The last gear of a micro servo carries the steering arm. Datum: top of the gear beneath, on the output axis; x toward the driving pinion.

That zinc pinion has seven teeth (module 0.4, 25°, shift +0.3) at x = 6.0, up to z = 3.55. The wheel on its lower end, 4.7 mm in radius, turns below ours with its top at z = −0.3. The reduction is 23:7. A steel shaft, 1.2 mm with a flat leaving 0.95, turns the potentiometer below and must be held without turning play, its flat toward +x at mid-travel; it ends at z = 2.9, its flat starting at 1.3. The housing's roof lies from z = 4.3 to 5.3, with a 5.0 mm bore as our bearing. Side room: 5.1 mm radius. Ribs under the roof, from z = 3.6 up and 3.05 mm radius out, have stop faces 56.5° either side of +x. Travel must end at ±100°.

The arm seats at z = 5.9 on a 20-tooth spline, 4.7 mm over tips, 4.2 at roots, 2.5 mm tall. A 2 mm tapping screw reaches down to z = 4.2. Stall torque is 0.154 N·m. 200,000 yearly.

Gear, bearing journal, stop and spline share one axis and one torque, so I make them one moulding. 0.154 N·m on a 4.6 mm pitch radius is 33 N. I estimate 92 MPa in the roots, which plain nylon can't take. Glass-filled nylon holds about 110: enough for a stall, but not for a blow on the arm.

The wheel's face is 3.4 mm. A 5.8 mm shoulder runs under the roof with 0.05 mm of float, and a 4.94 mm journal turns in the bore. With 100° of travel, the teeth round −x never mesh. Three tooth spaces there are filled in and raised as a lug, 47° wide, which meets the ribs.

The shaft's socket is a D, 0.01 mm tight, with two crush ribs 0.06 mm high on its flat to take up all turning play. Pockets between hub and rim, crossed by 0.7 mm ribs, thin these two to 1.0 and 1.1 mm. The section isn't even, though: the journal's wall is 1.6 mm, the shoulder and the lug are 1.9, and these shrink more. So the mould's cavity must be corrected from the roundness of the first mouldings. The screw's pilot is 1.7 mm and stops 0.8 mm short of the socket.

The part in FreeCAD (millimetres):

```python
"""Output gear. Origin: the middle of its underside, 0.05 above the brief's datum; the stop lug lies on -X, where the teeth never mesh."""

import math

import FreeCAD as App
import Part
from FreeCAD import Vector

CASE_R = 0.4
UPPER_SEAM = 15.7
WALL = 1.0
ROOT_R = 0.25  # inside corners
LEAD_IN, SMALL_LEAD_IN = 0.3, 0.12
STEP_H = 0.5
TURRET_TOP = 26.7
HORN_SCREW_PILOT_D = 1.7
HORN_SCREW_PILOT_DEPTH = 4.7


class Stage:
    def __init__(self, module, pinion, wheel, angle, shift, short, face):  # shift: + on the pinion, - on the wheel; short: off the pinion's tips, in modules
        self.module, self.pinion, self.wheel, self.angle = module, pinion, wheel, angle
        self.shift, self.short, self.face = shift, short, face


STAGES = [
    Stage(0.2, 9, 47, 20, 0.45, 0.08, 0.8),
    Stage(0.25, 9, 39, 25, 0.35, 0.11, 1.1),  # the larger pressure angle gives broader roots
    Stage(0.3, 10, 30, 25, 0.3, 0.05, 2.1),
    Stage(0.4, 7, 23, 25, 0.3, 0.12, 3.4),
]
BACKLASH, TIP_ROOM, ROOT_RISE = 0.1, 0.25, 0.2  # in modules; a wheel's root round rises this far past the pinion's tips
END_FLOAT, WHEEL_GAP = 0.05, 0.35  # at each thrust face, and between wheels that overlap
PIN_GRIP = 0.01
GATE_R = 2.9
GATE_D = 0.7
WELL_D, WELL_H, STUB_ROOM = 1.6, 0.3, 0.08  # each gate lies in a well in the wheel's underside
DECK_TOP = UPPER_SEAM + STEP_H
PIN_COLLAR_H = 0.15
BOTTOM_GEAR_Z = DECK_TOP + PIN_COLLAR_H + END_FLOAT
CENTRE_GEAR_Z = BOTTOM_GEAR_Z + STAGES[0].face + WHEEL_GAP
TOP_GEAR_Z = CENTRE_GEAR_Z + STAGES[1].face + WHEEL_GAP
OUTPUT_GEAR_Z = TOP_GEAR_Z + STAGES[2].face + WHEEL_GAP
SHAFT_D = 1.2
SHAFT_FLAT = 0.95
GEAR_FLAT_L = 1.6
SOCKET_L = 2.85
CRUSH_H, CRUSH_R, CRUSH_PITCH = 0.06, 0.1, 0.7  # two crush ribs on the flat of the output gear's socket
BEARING_D, BEARING_PLAY, SHOULDER_D = 5.0, 0.06, 5.8
JOURNAL_D = BEARING_D - BEARING_PLAY
OUTPUT_HUB_D, OUTPUT_RIM_D, OUTPUT_WEB, OUTPUT_RIB = 3.2, 5.9, 1.1, 0.7
LUG_TEETH = 3
LUG_ANGLE = LUG_TEETH * 360 / STAGES[-1].wheel
SPLINE_TEETH = 20
SPLINE_D = 4.7
SPLINE_ROOT_D = 4.2
SPLINE_H = 2.5
HORN_Z = 27.3
UP = Vector(0, 0, 1)


def polar(radius, degrees, z=0):
    return Vector(radius * math.cos(math.radians(degrees)), radius * math.sin(math.radians(degrees)), z)


def top_edges(part):
    top = max(e.CenterOfMass.z for e in part.Edges)
    return [e for e in part.Edges if e.CenterOfMass.z > top - 0.001]


def lead_in(d, size, z, opens):
    """The chamfer at the mouth of a hole that opens upward (1) or downward (-1)."""
    return Part.makeCone(d / 2 + size, d / 2, size, Vector(0, 0, z), UP * -opens)


def spline_outline(z):
    step = 360 / SPLINE_TEETH
    tooth = [(SPLINE_ROOT_D, -0.4), (SPLINE_D, -0.12), (SPLINE_D, 0.12), (SPLINE_ROOT_D, 0.4)]
    points = [polar(d / 2, (k + part) * step, z) for k in range(SPLINE_TEETH) for d, part in tooth]
    return Part.Face(Part.makePolygon(points + points[:1]))


def tip_radii(stage):
    """Of the pinion and of the wheel."""
    return stage.module * (stage.pinion / 2 + 1 + stage.shift - stage.short), stage.module * (stage.wheel / 2 + 1 - stage.shift)


def teeth(stage, wheel):
    """The involute outline of a stage's wheel or pinion, with round roots and a tooth on +X."""
    m, angle = stage.module, math.radians(stage.angle)
    count, shift = (stage.wheel, -stage.shift) if wheel else (stage.pinion, stage.shift)
    tip, mate = tip_radii(stage)[::-1] if wheel else tip_radii(stage)
    root = m * ((stage.pinion + stage.wheel) / 2 - TIP_ROOM) - mate
    foot = root + m * (TIP_ROOM + (ROOT_RISE if wheel else 0))
    base = m * count / 2 * math.cos(angle)
    thickness = m * (math.pi / 2 + 2 * shift * math.tan(angle) - BACKLASH / 2)

    def half(radius):
        roll = math.acos(min(base / radius, 1))
        return math.degrees(thickness / (m * count) + math.tan(angle) - angle - math.tan(roll) + roll)

    def flank(points):
        curve = Part.BSplineCurve()
        curve.interpolate(points)
        return curve.toShape()

    radii, step = [foot + (tip - foot) * k / 4 for k in range(5)], 360 / count
    edges = []
    for middle in (k * step for k in range(count)):
        edges.append(flank([polar(r, middle - half(r)) for r in radii]))
        edges.append(Part.Arc(*(polar(tip, middle + k * half(tip)) for k in (-1, 0, 1))).toShape())
        edges.append(flank([polar(r, middle + half(r)) for r in reversed(radii)]))
        edges.append(Part.Arc(polar(foot, middle + half(foot)), polar(root, middle + step / 2), polar(foot, middle + step - half(foot))).toShape())
    return Part.Face(Part.Wire(edges))


def well_depth(stage):
    return min(WELL_H, stage.face / 4)


def gate_well(stage):
    """It keeps the gate's stub, drawn at its longest, off the wheel below."""
    centre = Vector(GATE_R, 0, 0)
    well = Part.makeCone(WELL_D / 2, WELL_D / 2 - SMALL_LEAD_IN, well_depth(stage), centre)
    well = well.rotated(centre, UP, 135)  # the cone's seam falls in a pocket
    return well.cut(Part.makeCylinder(GATE_D / 2, well_depth(stage), centre + UP * STUB_ROOM))


face, shoulder, seat = STAGES[-1].face, TURRET_TOP - WALL - END_FLOAT - OUTPUT_GEAR_Z, HORN_Z - OUTPUT_GEAR_Z

blank = Part.makeCylinder(JOURNAL_D / 2, seat + SPLINE_H)
blank = blank.makeChamfer(LEAD_IN + SMALL_LEAD_IN, top_edges(blank))
spline = spline_outline(seat).extrude(UP * SPLINE_H).common(blank)

# between hub and rim
pocket_h = face - OUTPUT_WEB
ring = Part.makeCylinder(OUTPUT_RIM_D / 2, pocket_h).cut([
    Part.makeCylinder(OUTPUT_HUB_D / 2, pocket_h),
    Part.makeBox(2 * OUTPUT_RIM_D, OUTPUT_RIB, pocket_h, Vector(-OUTPUT_RIM_D, -OUTPUT_RIB / 2, 0)),
    Part.makeBox(OUTPUT_RIB, 2 * OUTPUT_RIM_D, pocket_h, Vector(-OUTPUT_RIB / 2, -OUTPUT_RIM_D, 0)),
])
pockets = []
for pocket in ring.Solids:
    pocket = pocket.makeFillet(CASE_R, [e for e in pocket.Edges if e.BoundBox.ZLength > pocket_h / 2])
    pockets.append(pocket.makeFillet(ROOT_R, top_edges(pocket)))

# the socket's flat clocks the lug to the potentiometer
socket_d = SHAFT_D - PIN_GRIP
flat_x = SHAFT_FLAT - (SHAFT_D + PIN_GRIP) / 2
flat_z = SOCKET_L - GEAR_FLAT_L
flat = Part.makeBox(SHAFT_D, SHAFT_D, GEAR_FLAT_L, Vector(flat_x, -SHAFT_D / 2, flat_z))
# crush ribs keep the shaft from turning in it
flat = flat.multiFuse([
    Part.makeCylinder(CRUSH_R, GEAR_FLAT_L, Vector(flat_x - CRUSH_H + CRUSH_R, y, flat_z))
    for y in (-CRUSH_PITCH / 2, CRUSH_PITCH / 2)
]).removeSplitter()
flat = flat.cut(lead_in(socket_d - 2 * LEAD_IN, LEAD_IN, flat_z, -1).rotated(Vector(0, 0, 0), UP, 180))
socket = Part.makeCylinder(socket_d / 2, SOCKET_L).cut(flat)

lug = Part.makeCylinder(tip_radii(STAGES[-1])[1], shoulder - END_FLOAT, Vector(0, 0, 0), UP, LUG_ANGLE)
lug = lug.rotated(Vector(0, 0, 0), UP, 180 - LUG_ANGLE / 2)

gear = teeth(STAGES[-1], wheel=True).extrude(UP * face)
gear = gear.multiFuse([
    Part.makeCylinder(SHOULDER_D / 2, shoulder),
    Part.makeCylinder(JOURNAL_D / 2, seat),
    lug,
    spline,
]).removeSplitter()
top = seat + SPLINE_H
gear = gear.cut(pockets + [
    gate_well(STAGES[-1]),
    socket,
    lead_in(socket_d, SMALL_LEAD_IN, 0, -1),
    Part.makeCylinder(HORN_SCREW_PILOT_D / 2, HORN_SCREW_PILOT_DEPTH, Vector(0, 0, top - HORN_SCREW_PILOT_DEPTH)),
    lead_in(HORN_SCREW_PILOT_D, LEAD_IN, top, 1),
])

result = gear
Part.show(result)
```
